The tube that carries the leads of a 400 °C wafer heater leaves its vacuum chamber downward through a port. An FKM O-ring, 12.5 x 2.5 mm, seals the 12.7 mm tube in the port, and a nut on the port's M24 x 1.5 thread holds everything together. Design the piece between nut and ring. It pushes the ring into place and keeps the turning nut off it.

Datum is the port's lower end face. The port's bore is 17.3 mm at the mouth, narrows to 16.5 mm at 1.2 mm deep, and ends in a flat floor at 7 mm. The end face is flat out to 22 mm. The nut's hole is 13.5 mm.

Outside air presses the ring inward, away from this piece, with 0.101 N/mm² x 87 mm² = 9 N. However hard the nut is tightened, the ring must not be crushed. Yearly need: 40.

The ring is squeezed between tube and bore: (16.5 - 12.7) / 2 leaves 1.9 mm for a 2.5 mm cord, or 24%. It needs no end load, only a space of fixed length.

So the follower has a nose 3.7 mm long, which stops 3.3 mm short of the port's floor. The cord's 4.9 mm² then fills 78% of the 6.3 mm² section and has room to swell with heat. A flange 21 mm across and 2 mm thick lands on the port's end face. Further tightening loads metal on metal.

The nose is 16.4 mm across, which slides in the 16.5 mm bore, and has a 0.3 mm chamfer. The 13 mm hole clears the tube by 0.15 mm all round. I turn it from 304 bar: it bears the heat that comes down the tube and does not rust. The side that is parted off is faced, since the nut rubs there.

The model, in build123d:

```python
"""Stem follower."""

from build123d import *

Z = Vector(0, 0, 1)
STEM_D = 12.7


def lead_in(piece, size, *rims):
    """Chamfers round edges about the z axis, each given as (diameter, z)."""
    circles = piece.edges().filter_by(GeomType.CIRCLE)
    chamfer([edge for d, z in rims for edge in circles if abs(2 * edge.radius - d) + (edge.arc_center - Z * z).length < 0.01], size)


def turned(*profile, mode=Mode.ADD):
    """A profile of (diameter, z) revolved about z."""
    with BuildSketch(Plane.XZ) as section:
        Polygon(*[(d / 2, z) for d, z in profile], align=None)
    revolve(section.sketch, Axis.Z, mode=mode)


def stepped(z, *steps, mode=Mode.ADD):
    """Round steps on the z axis from z on, each (diameter, the z where it ends)."""
    profile = [(0, z)]
    for d, end in steps:
        profile += [(d, profile[-1][1]), (d, end)]
    turned(*profile, (0, steps[-1][1]), mode=mode)


with BuildPart() as follower:
    stepped(-2, (21, 0), (16.4, 3.7))
    Hole(STEM_D / 2 + 0.15)
    lead_in(follower, 0.3, (16.4, 3.7))

result = follower.part
```
